Under each arm of a racing quadcopter, three motor leads need a guarded way to the body. Datum: midway between the arm's root screws, on its flat underside, z up, x toward the motor, mm.

- Leads of 1.8 diameter, side by side, come up to the underside at x = 61 to 66 and run back to the root, with their centres falling from z = -2.3 to -3.1.
- Two knurled spacers, 5 in diameter and 8 long, stand at (0, ±6.5) from z = 0 to -8. The part must hold them during assembly.
- The motor is at (54, 0). Its four M2 screws, on a 12 circle at 45 degrees to x, have heads 3.8 across and 1.55 high below the arm. They must be reachable with the part in place.
- Near the motor the arm offers two slots, 4.4 long and centred on x = 54, from y = 5.5 to 7.3 on each side. A ledge 0.8 thick and 0.8 wide lies outside each, and the motor closes the slots at z = 2. Sheet thickness varies by 0.2.
- The arm narrows from about 20 wide at the root to 11 at x = 38, and widens again round the motor.
- Grass, knocks, light weight.
- 12,000 a year.

At 12,000 a year, a moulded channel can hold leads, spacers and hooks in one piece. PA6 is tough in knocks and springy enough for snap hooks.

The wall is 1 mm. The channel is about 7.3 mm deep at the root and 4.4 at the tip, with sides that lean 8 degrees and so leave the mould easily. A 6.6 mm wide mouth at the tip admits the leads.

The spacers press into 4.92 mm bores, 0.08 mm tight. Two hooks reach up through the arm's slots. A barb must bend inward 0.4 mm on about 4.5 mm of free length and 1 mm of thickness: 1.5 x 1 x 0.4 / 4.5² = 3% strain, which PA6 bears. The barb sits 0.25 mm above the ledge, so it still catches in a sheet 0.2 mm too thick. In one 0.2 mm too thin, the hooks' ends meet the motor 0.1 mm early: the cover's tip then hangs 0.1 mm below the arm, but is still caught.

Windows below the barbs let the mould form their undersides without slides. The spacers' sockets lean 0.75 degrees, but not all one way. Outside the channel they narrow downward, from 7.2 mm across at the arm to 6.99 mm at the foot, and leave the mould's lower half. The same lean inside would narrow them toward the floor, by 0.08 mm a side over 6 mm, and grip the core. There they narrow upward instead, from 6.94 mm across at the floor to 6.78 mm at the arm, which leaves 0.9 mm of wall round the bore below its lead-in. Four 3 mm holes pass a key but not the 3.8 mm screw heads.

CAD program (CadQuery, mm):

```python
"""Arm cover."""

import math
import cadquery as cq

SPACER_H = 8
ARM_T = 2
DRAFT, SHUT_OFF = 0.75, 3  # faces on which a mould's halves shut lean further
ARM_L = 54
ROOT_PITCH = 13
ARM_SIDE = [(-3.7, 10.7, 3.6), (41, 5.1, 13)]
LEAD_NOTCH_W = 7.4
MOTOR_PCD = 12
COVER_WALL, COVER_ROOT_H, COVER_TIP_H, COVER_KNEE = 1, 7.3, 4.4, 40
COVER_TIP_R, COVER_LEAN, COVER_EDGE_R = 10.8, 8, 2.2
SOCKET_D, SOCKET_BORE, LEAD_IN = 7.2, 4.92, 0.3  # the knurled spacers are pressed into the cover's sockets
KEY_HOLE = 3
HOOK_Y, HOOK_W, HOOK_T, HOOK_BARB = 7.2, 2.6, 0.9, 0.5  # two hooks hold the cover's tip; they catch in the arm, under the motor
HOOK_LEDGE = 0.8
HOOK_PLAY = 0.1
HOOK_ROOM = 0.25  # between barb and ledge, so that the hooks also catch in a thick sheet
HOOK_CATCH = HOOK_LEDGE + HOOK_ROOM
LEAD_BEND_X = 7.4


def polar(r, degrees):
    return r * math.cos(math.radians(degrees)), r * math.sin(math.radians(degrees))


def both(half):
    """A closed outline from its half at y >= 0."""
    return [*half, *((x, -y, r) for x, y, r in half[::-1] if y)]


def pair(x, y):
    return [(x, y), (x, -y)]


def path(corners, z=0):
    """Lines and tangent arcs through corners (x, y, radius), closed, at height z."""
    points, ends, edges = [cq.Vector(x, y, z) for x, y, _ in corners], [], []
    for k, p in enumerate(points):
        if not (r := corners[k][2]):
            ends.append((p, None, p))
            continue
        a, b = (points[k - 1] - p).normalized(), (points[(k + 1) % len(points)] - p).normalized()
        half = a.getAngle(b) / 2
        middle = p + (a + b).normalized() * (r / math.sin(half) - r)
        ends.append((p + a * (r / math.tan(half)), middle, p + b * (r / math.tan(half))))
    for (start, middle, end), following in zip(ends, ends[1:] + ends[:1]):
        if middle is not None:
            edges.append(cq.Edge.makeThreePointArc(start, middle, end))
        if (following[0] - end).Length > 1e-6:
            edges.append(cq.Edge.makeLine(end, following[0]))
    return cq.Wire.assembleEdges(edges)


def grown(corners, by):
    """The corners of a closed outline, moved outward by so much."""
    points, out = [cq.Vector(x, y, 0) for x, y, _ in corners], []
    sense = math.copysign(1, sum(a.cross(b).z for a, b in zip(points, points[1:] + points[:1])))
    for k, p in enumerate(points):
        a, b = (p - points[k - 1]).normalized(), (points[(k + 1) % len(points)] - p).normalized()
        q = p + (a + b).cross(cq.Vector(0, 0, sense)) * (by / (1 + a.dot(b)))
        out.append((q.x, q.y, corners[k][2] and max(corners[k][2] + by * sense * math.copysign(1, a.cross(b).z), 0.2)))
    return out


def slope(height, degrees=DRAFT):
    return height * math.tan(math.radians(degrees))


MOTOR_HOLES = [polar(MOTOR_PCD / 2, 45 + 90 * k) for k in range(4)]
ARM_MOTOR_HOLES = [(ARM_L + x, y) for x, y in MOTOR_HOLES]


def cover_body(inset):
    """The arm cover's outside, or with an inset a room inside it. It hangs below z = 0."""
    (root_x, root_y, _), (neck_x, neck_y, neck_r) = ARM_SIDE
    start = -2 if inset else 0.3
    start_y = root_y + (neck_y - root_y) * (start - root_x) / (neck_x - root_x) - 0.3
    flare = 28
    tip = [(ARM_L + x, y, COVER_TIP_R) for x, y in (polar(COVER_TIP_R / math.cos(math.radians((90 + flare) / 4)), a * (90 + flare) / 4) for a in (3, 1))]
    knee_x = tip[0][0] - (tip[0][1] - neck_y) / math.tan(math.radians(flare))
    corners = grown(both([(start - inset, start_y, 0), (knee_x, neck_y, neck_r), *tip]), -inset)
    height = COVER_ROOT_H + 1
    prism = cq.Solid.makeLoft([path(corners), path(grown(corners, -slope(height, COVER_LEAN)), -height)], True)
    keel = path([(-5, 1, 0), (-5, inset - COVER_ROOT_H - 0.3, 0), (COVER_KNEE, inset - COVER_TIP_H, 80), (70, inset - COVER_TIP_H, 0), (70, 1, 0)])
    keel = cq.Workplane("XZ").add(keel.moved(cq.Plane.named("XZ").location)).toPending().extrude(15, both=True)
    return (
        cq.Workplane(obj=prism)
        .intersect(keel)
        .faces()
        .filter(lambda f: f.normalAt().z < -0.9)
        .edges()
        .filter(lambda e: e.Center().x > 5 and (abs(e.Center().y) > 2 or e.Center().x > ARM_L))
        .fillet(COVER_EDGE_R - inset)
    )


def sockets(bottom_r, top_r):
    """Two cones that hang below z = 0, round the spacers."""
    cone = cq.Solid.makeCone(bottom_r, top_r, SPACER_H, cq.Vector(0, 0, -SPACER_H))
    return cq.Workplane().pushPoints(pair(0, ROOT_PITCH / 2)).eachpoint(cone)


def cover_mouth():
    """The way in for the motor leads."""
    return cq.Workplane(origin=(ARM_L + LEAD_BEND_X + 3.7, 0, 0)).rect(8, LEAD_NOTCH_W - 0.8).extrude(-COVER_ROOT_H, taper=1)


def cover_hook(side):
    """A blade from the cover's floor, with a barb over the arm's ledge."""
    floor, catch, top, back = COVER_WALL / 2 - COVER_TIP_H, HOOK_CATCH, ARM_T - HOOK_PLAY, HOOK_Y - HOOK_T
    section = [(back - slope(top - floor, SHUT_OFF + 1), floor), (HOOK_Y - slope(catch - floor, SHUT_OFF), floor), (HOOK_Y, catch), (HOOK_Y + HOOK_BARB, catch),
               (HOOK_Y + HOOK_BARB, catch + 0.15), (HOOK_Y - 0.1, top), (back, top)]
    blade = cq.Workplane("XY", origin=(ARM_L, side * HOOK_Y, floor)).rect(HOOK_W, 4).extrude(top - floor, taper=DRAFT)
    return (
        cq.Workplane("YZ", origin=(ARM_L, 0, 0))
        .polyline([(side * y, z) for y, z in section])
        .close()
        .extrude(HOOK_W, both=True)
        .intersect(blade)
    )


def hook_window(side):
    """The way of the steel that forms a barb's underside."""
    spread = 2 * slope(COVER_ROOT_H, SHUT_OFF)
    return (
        cq.Workplane("XY", origin=(ARM_L, side * (HOOK_Y + 0.5), HOOK_CATCH - COVER_ROOT_H))
        .rect(HOOK_W + spread, 1 + spread)
        .extrude(COVER_ROOT_H, taper=SHUT_OFF)
    )


def cover_room():
    """The room inside the cover. Its core draws upward, so the sockets' walls in it narrow toward the arm."""
    foot = SOCKET_D / 2 - slope(SPACER_H)
    return cover_body(COVER_WALL).cut(sockets(foot, foot - slope(SPACER_H)))


cover = (
    cover_body(0)
    .union(sockets(SOCKET_D / 2 - slope(SPACER_H), SOCKET_D / 2))  # outside the room the sockets draw downward
    .cut(cover_room())
    .union(cover_hook(1))
    .union(cover_hook(-1))
    .cut(hook_window(1))
    .cut(hook_window(-1))
    .cut(cover_mouth())
)
cover = cover.pushPoints(pair(0, ROOT_PITCH / 2)).cskHole(SOCKET_BORE, SOCKET_BORE + 2 * LEAD_IN, 60, SPACER_H)
cover = cover.pushPoints(ARM_MOTOR_HOLES).hole(KEY_HOLE, COVER_ROOT_H)

result = cover
```
